A greased vertical rail lies open below its carriage on a press. We want a light leg in front of it, moving with the carriage, so that, with the press down, a loose circuit tail meets the leg before the grease.

Datum: the rail's centre line at the lower edge of the slide plate, on that plate's front face.

- The slide plate is 9 mm thick, with M3 threads through it at x = ±4, 7 mm above its edge.
- Other screw heads on the plate begin 17.7 mm above the edge.
- The rail is 15 mm wide and lies behind the plate. With the press down, it ends 13 mm below the edge.
- At the bottom of the stroke a fixed nest stands 19 mm in front of the datum face, and the deck is 61 mm below the edge.

It carries no load beyond its own weight. 120 a year, indoors.

Nothing loads this leg, so its shape follows from what it covers and what it passes. The leg is 16 mm wide, just more than the rail, and 8 mm thick. It reaches 14 mm above the plate's edge, below the other screw heads, and 32 mm under it, which leaves 29 mm to the deck.

Its foot is wider, 23 mm, and 10 mm high. The foot is 16 mm deep, so it stays 3 mm behind the nest. Radii of 2.8 mm join leg and foot and suit a small cutter.

Two 3.4 mm holes take M3 screws and keep the leg upright. I mill it from 6061: outline and holes from behind, then the front is stepped down to the leg. Tumbling softens the edges before anodising.

The model, in CadQuery:

```python
"""Outer bracket.

z = 0 is the foot's underside, 32 below the slide plate's lower edge; y = 0 is the plate's front face, and the leg stands toward -y.
The heights 395, 388 and 349 are the raised press's, on which the plate's lower edge is at 381.
"""

import cadquery as cq

SIDES = (-1, 1)
CLEAR = {3: 3.4, 4: 4.5, 5: 5.5, 6: 6.6}
BRACKET_TOP, BRACKET_SCREW_X, BRACKET_SCREW_Z = 395, 4, 388
OUTER_BRACKET = (16, 8, 23, 16, 349, 10)

leg_w, leg_d, foot_w, foot_d, foot_z, foot_h = OUTER_BRACKET

leg = cq.Workplane("XY", origin=(0, -leg_d / 2, 0)).rect(leg_w, leg_d).extrude(BRACKET_TOP - foot_z)
foot = cq.Workplane("XY", origin=(0, -foot_d / 2, 0)).rect(foot_w, foot_d).extrude(foot_h)

bracket = (
    leg.union(foot)
    .edges("|Y")
    .filter(lambda e: abs(abs(e.Center().x) - leg_w / 2) < 0.01 and abs(e.Center().z - foot_h) < 0.01)
    .fillet(2.8)
)

screw_holes = (
    cq.Workplane("XZ")
    .pushPoints([(s * BRACKET_SCREW_X, BRACKET_SCREW_Z - foot_z) for s in SIDES])
    .circle(CLEAR[3] / 2)
    .extrude(leg_d)
)

result = bracket.cut(screw_holes)
```
